Design the bladed rotor of a quiet axial fan that moves at least 60 m³/h at about 1,500 rpm inside a 116 mm bore; 200,000 are needed a year. Measured from the fan's outlet face, fixed struts end at 3.5 mm, a 42 mm motor seat ends at 5.5 mm and a guard begins at 25 mm. The rotor joins a 2.97 mm shaft that ends at 22 mm and has a 2.5 mm groove from 19.5 to 20.3 mm, rests on a 6 mm thrust washer at 16.5 mm, inside a fixed lip of 6.6 mm bore that ends at 17 mm, and carries a steel cup 35.6 mm across from 7.3 to 21 mm, which drives it anticlockwise, seen from the intake, with up to 6 mN·m.

I mould the impeller in PBT-GF30 directly over the shaft. The plastic fills the groove and locks the shaft endwise. A 6 mm boss reaches down to the thrust washer.

The tips run at a radius of 56.5 mm, 1.5 mm inside the bore. Seven blades rise 13.4 mm, at about 44° by the hub and 23° at the tip. At mid-blade they advance 132 mm a turn, which ideally gives 104 m³/h at 1,500 rpm and leaves room for losses.

Each blade spans about 40° at the hub, within a 51° pitch. None overlaps the next along the axis, so the mould opens straight; a solid pad behind each blade, on the hub, gives the core its draft.

The hub is 40 mm across, and its rim clears the motor seat by 1 mm. Inside, seven ribs grip the steel cup by 0.08 mm on the diameter, with 0.3 mm between them for glue.

The part in FreeCAD (millimetres):

```python
"""Impeller."""

import FreeCAD as App
import Part
from FreeCAD import Vector
from math import cos, radians, sin, tan

DEPTH = 25
DRAFT = 1
SLOPE = tan(radians(DRAFT))
PRESS = 0.08  # interference on the diameter of a seat in plastic
SLEEVE_BORE = 3
SLEEVE_L = 10
SLEEVE_Z = 6
SLEEVE_TOP = SLEEVE_Z + SLEEVE_L
SHAFT_D, SHAFT_Z, SHAFT_L, SHAFT_POINT = SLEEVE_BORE - 0.03, 3.5, 18.5, 0.6
GROOVE_D, GROOVE_W, ANCHOR_Z = 2.5, 0.8, 19.5
WASHER_T = 0.5
END_FLOAT = 0.4
GROOVE_Z = SLEEVE_Z - END_FLOAT - WASHER_T
LAMINATIONS = 12
LAMINATION_T = 0.5
STACK_Z = 8
STACK_H = LAMINATIONS * LAMINATION_T
HUB_R, HUB_Z, HUB_TOP, HUB_T, HUB_EDGE, BOSS_D = 20, 6.5, 23, 2, 1, 6
MAGNET_D = 34
MAGNET_H = 11
MAGNET_OFFSET = 1.8
MAGNET_Z = STACK_Z + (STACK_H - MAGNET_H) / 2 + MAGNET_OFFSET
SHELL_T = 0.8
SHELL_R = MAGNET_D / 2 + SHELL_T
GRIP_W, GRIP_H = 0.9, 0.3  # ribs that grip the shell
BLADES, TIP_R = 7, 56.5
TRAIL_Z, LEAD_Z, BLADE_EDGE, CAMBER = 7.6, 21, 1.2, 1.4
BLADE_ROWS = [  # radius, angles of the trailing and the leading edge, thickness along the axis
    (17, -20.5, 20, 2.6), (28, -19, 19.5, 2.3), (39, -14.5, 22, 2), (50, -6.5, 27.5, 1.8), (61, 4, 35.5, 1.6)]


def polar(r, angle):
    return Vector(r * cos(radians(angle)), r * sin(radians(angle)), 0)


def revolved(*points):
    """The solid that an outline of (radius, z) points sweeps about Z."""
    # drawn on the -X side, so that the seam runs between two blades
    outline = [Vector(-r, 0, z) for r, z in points]
    face = Part.Face(Part.makePolygon(outline + outline[:1]))
    return face.revolve(Vector(0, 0, 0), Vector(0, 0, 1), 360)


def ring(part, r=0):
    """A copy of the part for each blade, evenly spaced about Z at radius r."""
    angles = [360 * i / BLADES for i in range(BLADES)]
    return [part.rotated(Vector(0, 0, 0), Vector(0, 0, 1), angle).translated(polar(r, angle)) for angle in angles]


def blade_plane(r, trail, lead):
    """The upright plane through a blade's chord at radius r, and the chord's length in plan."""
    chord = polar(r, lead) - polar(r, trail)
    return App.Placement(polar(r, trail), App.Rotation(Vector(1, 0, 0), chord)), chord.Length


def blade():
    sections = []
    for r, trail, lead, thick in BLADE_ROWS:
        plane, chord = blade_plane(r, trail, lead)
        middle = (TRAIL_Z + LEAD_Z) / 2 + CAMBER
        a, b, c, d, e, f = [plane.multVec(Vector(x, 0, z)) for x, z in (
            (0, TRAIL_Z + BLADE_EDGE / 2),
            (chord / 2, middle + thick / 2),
            (chord, LEAD_Z + BLADE_EDGE / 2),
            (chord, LEAD_Z - BLADE_EDGE / 2),
            (chord / 2, middle - thick / 2),
            (0, TRAIL_Z - BLADE_EDGE / 2),
        )]
        sections.append(Part.Wire([
            Part.Arc(a, b, c).toShape(),
            Part.makeLine(c, d),
            Part.Arc(d, e, f).toShape(),
            Part.makeLine(f, a),
        ]))
    vane = Part.makeLoft(sections, True, False, False, 8)
    return vane.common(revolved((0, -DEPTH), (TIP_R, -DEPTH), (TIP_R, DEPTH), (0, DEPTH)))


def blade_shadow():
    """The room between a blade's camber surface and the plane of the hub's rim."""
    sections = []
    for r, trail, lead, _ in BLADE_ROWS:
        plane, chord = blade_plane(r, trail, lead)
        fall = 0.3 * (LEAD_Z - TRAIL_Z) / chord
        a, b, c, d, e = [plane.multVec(Vector(x, 0, z)) for x, z in (
            (-0.3, TRAIL_Z - fall),
            (chord / 2, (TRAIL_Z + LEAD_Z) / 2 + CAMBER),
            (chord + 0.3, LEAD_Z + fall / 2),
            (chord + 1.1, HUB_Z - 1),
            (-0.4, HUB_Z - 1),
        )]
        sections.append(Part.Wire([
            Part.Arc(a, b, c).toShape(),
            Part.makeLine(c, d),
            Part.makeLine(d, e),
            Part.makeLine(e, a),
        ]))
    return Part.makeLoft(sections, True, False, False, 8)


def hub_cone(sense):
    """The hub's outside: it narrows toward the intake (1), and toward the rim (-1) in the blades' shadow."""
    r = HUB_R + (0.15 if sense < 0 else 0)
    return revolved((0, HUB_Z), (r, HUB_Z), (r - sense * (HUB_TOP - HUB_Z) * SLOPE * 0.7, HUB_TOP), (0, HUB_TOP))


def hub():
    cone = hub_cone(1)
    top = max(cone.Faces, key=lambda face: face.CenterOfMass.z)
    return cone.makeFillet(HUB_EDGE, top.Edges)


def hub_room():
    """The hub's hollow, round the shaft boss and between the ribs that grip the shell."""
    floor, boss, bore = HUB_TOP - HUB_T, SLEEVE_TOP + WASHER_T, SHELL_R + GRIP_H
    room = revolved((0, HUB_Z), (bore + 0.1, HUB_Z), (bore - 0.1, floor - 1), (bore - 1.1, floor), (BOSS_D / 2 + 0.9, floor),
                    (BOSS_D / 2 + 0.1, floor - 0.8), (BOSS_D / 2, boss), (0, boss))
    rib = revolved((0, HUB_Z), (GRIP_W / 2, HUB_Z), (GRIP_W / 2 + 0.3, floor), (0, floor))
    grip = SHELL_R - PRESS / 2
    inside = revolved((0, HUB_Z), (bore + 0.2, HUB_Z), (grip, MAGNET_Z + 1), (grip, floor), (0, floor))
    ribs = [part.cut(inside) for part in ring(rib, bore + 0.1)]
    return room.cut(ribs)


def make_shaft():
    r, neck, top = SHAFT_D / 2, GROOVE_D / 2, SHAFT_Z + SHAFT_L
    grooves = [point for z in (GROOVE_Z, ANCHOR_Z) for point in ((r, z), (neck, z), (neck, z + GROOVE_W), (r, z + GROOVE_W))]
    return revolved((0, SHAFT_Z), (r - SHAFT_POINT, SHAFT_Z), (r, SHAFT_Z + 1), *grooves, (r, top), (0, top))


pad = blade_shadow().common(hub_cone(-1))  # draft behind each blade
impeller = (
    hub()
    .multiFuse(ring(pad))
    .multiFuse(ring(blade()))
    .cut(hub_room())
    .cut(make_shaft())
    .removeSplitter()
)

result = impeller
Part.show(result)
```
